The skin of the robot's load-bay lid. A hinge beam and an inner liner are bonded inside it and give it strength; you design the outer shell.

From centre plane, road and middle axle: the roof peaks at 586 mm high, 20 mm ahead of the axle, and falls aft on a 4,000 mm radius and sideways on 4,500 mm. Shoulders are rounded at 46 mm. The walls continue the body, 258 mm to each side and 434 mm aft at a height of 258 mm, leaning in by 1°. The tail is bowed: those 434 mm hold at the centre plane and fall to 398 mm at the sides, where the corners are rounded at 80 mm.

The fixed cowl ends 46.5 mm ahead of the axle; keep 3 mm off it. A light strip reaches up to 507 mm. A flush safety strip 6 mm wide lines the whole front edge, and the lower side edges back to 40 mm aft.

A small motor lifts the lid, so the shell may weigh 1.3 kg at most. Sun, rain, 100 a year.

Weight and a small series point to thermoformed sheet. ASA stands the sun and takes paint. I form it into a hollow tool, so the outer face, which must line up with the body, is the one the tool shapes.

The shell has about 0.28 m² of skin. At 3.5 mm and 1.07 g/cm³ that is about 1.0 kg; at 5 mm it would be 1.5 kg and too heavy. The crowned roof and the turned-down rim stiffen the thin wall, and beam and liner do the rest.

The lower edge is at 508 mm, 1 mm above the light strip. For the safety strip, the front edge stands back by a further 6 mm, to 37.5 mm ahead of the axle. The side edges are notched 6 mm higher back to 40 mm aft. A router cuts these notches after the square trim. There are no screw holes: everything inside is bonded.

The part in CadQuery (millimetres):

```python
"""Lid."""

import math
import cadquery as cq

WALL = 3.5
GAP = 1
WAIST_Z = 258
ROOF_Z = 586
HALF_W, CHEEK_X = 258, 251
NOSE_Y, NOSE_BOW, NOSE_R = -414, 42, 70
TAIL_Y = 434
TAIL_BOW = 36
TAIL_R = 80
LEAN, SHOULDER_R = 1, 46
PEAK_Y, BROW_R, BACK_R, CROWN_R = -20, 1330, 4000, 4500
SEAM_Y = -126
LID_Y = -45
LID_GAP = 3
STRIP_Z, STRIP_H = 495, 12
LID_Z = STRIP_Z + STRIP_H + GAP
EDGE_W = 6
EDGE_END_Y = 40


def polar(r, angle):
    return r * math.cos(math.radians(angle)), r * math.sin(math.radians(angle))


def plan(inset=0.0):
    """The body's outline at its waist."""
    nose, kink, tail = NOSE_Y + NOSE_BOW, SEAM_Y + 36, TAIL_Y - TAIL_BOW
    wire = (
        cq.Workplane("XY")
        .moveTo(-CHEEK_X, nose)
        .threePointArc((0, NOSE_Y), (CHEEK_X, nose))
        .lineTo(HALF_W, kink)
        .lineTo(HALF_W, tail)
        .threePointArc((0, TAIL_Y), (-HALF_W, tail))
        .lineTo(-HALF_W, kink)
        .close()
        .val()
    )
    face = cq.Face.makeFromWires(wire)
    for y, r in ((nose, NOSE_R), (tail, TAIL_R), (kink, 2000)):
        face = face.fillet2D(r, [v for v in face.Vertices() if abs(v.Y - y) < 0.01])
    wire = face.outerWire()
    return wire.offset2D(-inset)[0] if inset else wire


def walls(inset=0.0):
    """The upright walls, which lean in from the waist."""
    return (
        cq.Workplane("XY", origin=(0, 0, WAIST_Z))
        .add(plan(inset).moved(cq.Location((0, 0, WAIST_Z))))
        .toPending()
        .extrude(400, taper=LEAN)
    )


def roof(inset=0.0):
    """All that lies under the crowned roof."""
    top, brow, back = ROOF_Z - inset, BROW_R - inset, BACK_R - inset
    axis_z = ROOF_Z - CROWN_R

    def on_arc(r, angle):
        y, z = polar(r, angle)
        return PEAK_Y + y, top - r + z

    front, rear = on_arc(brow, 109), on_arc(back, 83)
    return (
        cq.Workplane("YZ")
        .moveTo(*front)
        .threePointArc(on_arc(brow, 99.5), (PEAK_Y, top))
        .threePointArc(on_arc(back, 86.5), rear)
        .lineTo(rear[0], 100)
        .lineTo(front[0], 100)
        .close()
        .revolve(10, (0, axis_z), (1, axis_z))
        .rotate((0, 0, axis_z), (0, 1, axis_z), -5)
    )


def hull(inset=0.0):
    """The body above its waist as one solid, inset under its skin. The lid is cut from its top."""
    # the rim of the roof, without the seam across its peak
    return (
        walls(inset)
        .intersect(roof(inset))
        .edges()
        .filter(lambda e: e.Center().z > 500 and abs(e.Center().y - PEAK_Y) > 1)
        .fillet(SHOULDER_R - inset)
    )


def lid_limits():
    """The lid's space, less a band across its front and a little way back along its sides."""
    front = LID_Y + LID_GAP / 2 + EDGE_W
    corners = [
        (front, LID_Z + EDGE_W),
        (EDGE_END_Y, LID_Z + EDGE_W),
        (EDGE_END_Y, LID_Z),
        (600, LID_Z),
        (600, 900),
        (front, 900),
    ]
    return cq.Workplane("YZ").polyline(corners).close().extrude(300, both=True)


result = hull().intersect(lid_limits()).cut(hull(WALL))
```
